Six identical legs hold up the welded stand of a large factory robot. We need 6,000 of them a year.

Measured upward from the top of the leg's foot plate:
- The foot plate is at 0 and is welded to the leg all round.
- The underside of a horizontal rail, 80 mm wide with its corners rounded to 8 mm, is at 292 mm; the leg is centred under it and welded to it.
- Two gussets, cut to suit, brace each leg to its foot.

Loads in the worst emergency stop:
- 25 kN of thrust or 17 kN of pull along the leg.
- 4 kN sideways at the top, from any direction.

The stand should sway as little as possible, since its movement adds to the robot's error. It stands indoors and is painted after welding.

Sway matters more here than strength, and the sideways force can come from anywhere, so I want a section that is equally stiff both ways. Square hollow section in S235, 80 × 80 × 4 mm, does that and lies flush with the rail's sides.

Ignoring the gussets, 4 kN at 292 mm bends the foot of the leg with 1.17 kN m. With the force on the diagonal that is about 60 MPa, and the 25 kN thrust adds 21, so about 80 MPa against a yield of 235. A 60 mm tube of the same wall would also hold, but it has only some 40% of the bending stiffness.

The leg is a plain length of 292 mm, sawn square at both ends. It seats flat on the foot, but under the rail only two of its walls do. The two that are flush with the rail's sides meet its rounded corners, where the gap grows from 1 mm at the inside of the wall to 8 mm at the outside. Both grooves must be filled with weld. The flat faces take the gussets without shaping.

The part in CadQuery (millimetres):

```python
"""Stand leg."""

import cadquery as cq

STAND_HEIGHT = 440
STAND_PLATE = 28
STAND_FOOT = 20
TUBE, RAIL_HEIGHT, TUBE_WALL = 80, 100, 4
LEG_LENGTH = STAND_HEIGHT - STAND_PLATE - RAIL_HEIGHT - STAND_FOOT
height = TUBE
length = LEG_LENGTH

bore = (
    cq.Workplane("XY")
    .rect(TUBE - 2 * TUBE_WALL, height - 2 * TUBE_WALL)
    .extrude(length)
    .edges("|Z")
    .fillet(TUBE_WALL)
)

tube = (
    cq.Workplane("XY")
    .rect(TUBE, height)
    .extrude(length)
    .edges("|Z")
    .fillet(2 * TUBE_WALL)
    .cut(bore)
)

result = tube
```
